A clear acrylic cabinet has a side-hung door, and its left wall is only 6 mm thick. This part carries the two hinges on the outside of that wall. Measure from the wall's bottom edge and from its front edge, front frame included.

- The wall is 334 high; the part is fixed flat on it.
- Hinge pins stand 3 behind the front edge and 11 outside the wall. The hinges are 51 high, centred at heights 51 and 251.
- Each fixed leaf seats on a plane 5 inside its pin's axis and reaches 33 behind the pin.
- The moving knuckles have a radius of 5.15 and lie within 15.3 of each hinge's middle.
- Two M4 screws per hinge, 27 behind the front edge and 12.25 above and below its middle, enter sleeve nuts of 6 mm diameter that pass through wall and part.
- Door: 20 N, centred 240 from the pins. Shut, its seal pushes each hinge forwards with 47 N.
- Yearly need: 300.

The pin stands 11 mm outside the wall and the leaf seats 5 mm inside the pin, which leaves a 6 mm strip. Acrylic of that thickness cements to the wall with solvent, and together they hold each sleeve nut over 12 mm.

The leaf ends 36 mm behind the front edge, so the strip is 36 wide and supports its flat part. The strip runs the wall's full 334 mm.

The moving knuckles would rub: their 5.15 radius reaches 0.15 past the seating plane. Two notches in the front edge, 51 long and 6 deep with round ends, clear them.

The four holes are 6.2, which leaves 0.1 of glue line round each sleeve, and 9 mm of acrylic lies between their centres and the rear edge. Sag puts 20 x 240 / 200 = 24 N sideways on each hinge; the seal's 47 N makes 0.3 MPa in front of two sleeves. Outline and holes are routed from sheet.

The model, in OpenSCAD:

```openscad
// Hinge strip, about its middle: x runs back, y up, and z = 0 is the face that the hinges seat on.
// TOP and DOOR_Z are heights above the bench, which lies RUNNER_T below the wall's bottom edge.

$fn = 96;

TOP = 337;
WALL = 6;
RUNNER_T = 3;
HEIGHT = TOP - RUNNER_T;
MID_Z = RUNNER_T + HEIGHT / 2;
HINGE_STRIP_W = 36;
SLEEVE_HOLE = 6.2;
DOOR_Z = 154;
HINGE_L = 51;
HINGE_PITCH = 200;
HINGE_SCREW_PITCH = 24.5;
HINGE_Y = 3;
BODY_LEAF_SCREW = 24;
KNUCKLE_NOTCH = 6;

function pair(pitch, middle = 0) = [middle - pitch / 2, middle + pitch / 2];

HINGE_SCREWS = [for (middle = pair(HINGE_PITCH)) each pair(HINGE_SCREW_PITCH, middle)];

// A round-ended slot along y, about its middle.
module slot(length, width) {
    hull()
        for (y = pair(length - width))
            translate([0, y])
                circle(d = width);
}

across = HINGE_Y + BODY_LEAF_SCREW - HINGE_STRIP_W / 2;

linear_extrude(height = WALL)
    difference() {
        square([HINGE_STRIP_W, HEIGHT], center = true);

        for (z = HINGE_SCREWS)
            translate([across, DOOR_Z - MID_Z + z])
                circle(d = SLEEVE_HOLE);

        for (z = pair(HINGE_PITCH, DOOR_Z - MID_Z))
            translate([-HINGE_STRIP_W / 2, z])
                slot(HINGE_L, 2 * KNUCKLE_NOTCH);
    }
```
